- Adapter between a ball-screw stage and a T-slot beam whose screw rows don't match.
- Datum: the stage's screw line, and the driven end of its body.
- Beam side: M6 slots 10 mm above and 30 mm below the screw line.
- Stage side: a flat foot, 569 mm long and 64 mm wide, centred on the line. M4 screws at 25, 190, 355 and 520 mm from the end, ±22.5 mm across.
- Two 4 mm dowels stand 5 mm out of the foot, 22.5 mm above the line, at 110 and 440 mm. The stage must come back to its place after service.
- A motor below starts 67 mm under the screw line.
- Thrust along the line: 800 N peak.
- Ten a year; keep the stage close to the beam.

The stage covers most of the plate, so whatever holds the plate to the beam has to lie under it. Six M6 countersunk screws do, in two rows, and a plate of 6 mm 6061 is enough: the countersinks go 3.4 mm deep. At about 3 kN each and friction of 0.1 they hold 1.8 kN along the slots, against 800 N.

The plate is as long as the foot and flush with its upper edge. Below, it reaches 42 mm under the screw line, which leaves 5 mm of metal beyond the lower heads and stays clear of the motor.

Eight M4 threads go right through, 6 mm of thread each. One dowel fits a reamed 4.03 mm hole. The other lies in a slot 1.5 mm longer, so an error in their pitch can't jam the stage. It is milled on both sides, so the foot lies on a flat face.

The part in CadQuery (millimetres):

```python
"""Stage plate, lying on its beam side: x = 0 is the driven end, y = 0 the screw line. On the machine y points up, and z from the beam to the stage."""

import cadquery as cq

CELL = 40
CASTOR_H = 68
CASTOR_PLATE_T = 12
FRAME_BOTTOM = CASTOR_H + CASTOR_PLATE_T
FRAME_TOP = FRAME_BOTTOM + CELL
BAY, OPENING = 150, 370
LOW_BEAM = FRAME_TOP + OPENING
LOW_BAY = LOW_BEAM + 2 * CELL
MID_BEAM = LOW_BAY + BAY
MID_Z = MID_BEAM + 1.5 * CELL
X_STROKE = 400
OVERRUN = 6  # past each end of the stroke, where the bumper meets; a stop from 50 mm/s takes 2.5
X_LINE = 770  # height of the X screw
STAGE_PLATE_T = 6
EDGE = 0.5
DOWEL_SLIP = 4.03
DOWEL_SLOT, DOWEL_SLOT_DEPTH = 1.5, 6.5  # the second dowel of a stage lies in a slot, which takes up the error in pitch
FLANGE_T = 10
SPIGOT_L = 10
BUMPER_PROUD = 5
CLEAR = {3: 3.4, 4: 4.5, 5: 5.5, 6: 6.6, 8: 9}

# The stage
HALF_WIDTH = 32
AHEAD, BEHIND = 42, 75
LENGTH = X_STROKE + AHEAD + BEHIND + FLANGE_T + 2 * (SPIGOT_L + BUMPER_PROUD + OVERRUN)
MOUNTS = (-25, -190, -355, -520)
DOWELS = (-110, -440)
MOUNT_Y = 22.5


def grid(xs, ys):
    return [(x, y) for x in xs for y in ys]


def both(v):
    return (-v, v)


def row(pitch, count, middle=0):
    return [middle + pitch * (k - (count - 1) / 2) for k in range(count)]


BEAM_HOLES = grid(row(205, 3, -LENGTH / 2), (MID_Z - CELL - X_LINE, MID_Z - X_LINE))
STAGE_HOLES = grid(MOUNTS, both(MOUNT_Y))

# Plate, with the rim of its upper face chamfered
plate = (
    cq.Workplane("XY", origin=(-LENGTH, -42, 0))
    .box(LENGTH, 42 + HALF_WIDTH, STAGE_PLATE_T, centered=False)
    .edges("|Z").fillet(2)
    .faces(">Z").edges().chamfer(EDGE)
)

# Slot for the second dowel
plate = (
    plate.faces(">Z").workplane(origin=(0, 0, 0))
    .center(DOWELS[1], MOUNT_Y)
    .slot2D(DOWEL_SLOT + DOWEL_SLIP, DOWEL_SLIP)
    .cutBlind(-DOWEL_SLOT_DEPTH)
)

# Countersunk screws to the beam
plate = (
    plate.faces(">Z").workplane(origin=(0, 0, 0))
    .pushPoints(BEAM_HOLES)
    .cskHole(CLEAR[6], 2.24 * 6, 90)
)

# Tapped M4 holes for the stage
plate = (
    plate.faces(">Z").workplane(origin=(0, 0, 0))
    .pushPoints(STAGE_HOLES)
    .hole(4)
)

# Reamed hole for the first dowel, with a lead-in
plate = (
    plate.faces(">Z").workplane(origin=(0, 0, 0))
    .pushPoints([(DOWELS[0], MOUNT_Y)])
    .cskHole(DOWEL_SLIP, DOWEL_SLIP + 2 * 0.3, 90)
)

result = plate
```
